A nut that rocks, for the thumb of a prosthetic hand. The thumb's motor turns a screw through it, and the thumb tilts as the screw advances.

- Datum: the rocking axis, at mid-width of the bracket.
- Bracket: two aluminium cheeks with reamed 9 mm bores in line; inner faces 13.2 mm apart, outer faces 19 mm.
- Screw: M4 × 0.7, stainless steel, square to the rocking axis and through the datum. It passes right through and is started with a screwdriver from the far side.
- Thumb frame: a fork with a 9 mm slot slides along the nut between the cheeks, and its closed end stops against the nut.
- Motion: rocks 45°.
- Load: up to 265 N along the screw.
- Greased, under a gaiter; 100 a year.

The screw, both cheeks and the fork all rub on this one piece. Phosphor bronze suits steel and aluminium alike, so a plain bar of it serves as nut and as both journals, with no bushes.

It is turned to 8.94 mm, a running fit of 0.06 mm in bores and fork. The 19 mm length ends level with the cheeks. Each journal is 2.9 mm long, or 2.4 mm inside its 0.5 mm chamfer: 265 / (2 × 2.4 × 9) = 6 MPa, low for greased bronze.

The M4 thread crosses the middle. Countersinks of 5.2 mm at both mouths guide the screw in, and keep burrs from scoring the cheek's bore as the nut is pushed in. They leave 7.8 mm of thread, about eleven turns.

The diameter stays constant, with no flats or collars. The nut can therefore be pushed in from the side. The screw makes it tilt with the fork, which slides on the same two lines at every angle, a quarter turn from the thread's mouths. Once the screw is through, it keeps the nut from sliding out.

The part in build123d (millimetres):

```python
"""Trunnion nut."""

from build123d import *

RUNNING = 0.03  # comes off a turned shaft
LEAD_IN = 0.3
TRUNNION_D = 9
BRACKET_W = 19
THUMB_LEAD_D = 4
TRUNNION_MOUTH = 5.2


def polygon(points, radius=0):
    face = Face(Wire.make_polygon(points))
    face = face if face.normal_at().Z > 0 else Face(Wire.make_polygon(points[::-1]))
    return face.fillet_2d(radius, face.vertices()) if radius else face


def turned(points, frame=Location(), mode=Mode.ADD):
    """Revolves an (r, z) outline about a frame's z."""
    return revolve(frame * (Plane.XZ * polygon(points)), Axis(frame.position, Plane(frame).z_dir), mode=mode)


def seat(at, out=(0, 0, 1)):
    """A frame on a face, with z pointing out of it."""
    return Plane(origin=at, z_dir=out).location


def bore(frame, d, depth, mouth=0, point=False):
    """A hole down a frame's z, with a 90 degree mouth of that diameter, and a drill's point."""
    top = [(mouth / 2, 0), (d / 2, (d - mouth) / 2)] if mouth else [(d / 2, 0)]
    turned([(0, 0), *top, (d / 2, -depth), (0, -depth - 0.3 * d * point)], frame, Mode.SUBTRACT)


def ring_profile(bore_d, d, z0, z1, edge=LEAD_IN):
    a, b = bore_d / 2, d / 2
    return [(a, z0), (b - edge, z0), (b, z0 + edge), (b, z1 - edge), (b - edge, z1), (a, z1)]


X = Vector(1, 0, 0)

with BuildPart() as nut:
    turned(ring_profile(0, TRUNNION_D - 2 * RUNNING, -BRACKET_W / 2, BRACKET_W / 2, 0.5))
    for side in (-1, 1):
        bore(seat((side * TRUNNION_D / 2, 0, 0), X * side), THUMB_LEAD_D, TRUNNION_D / 2, TRUNNION_MOUTH)

result = nut.part
```
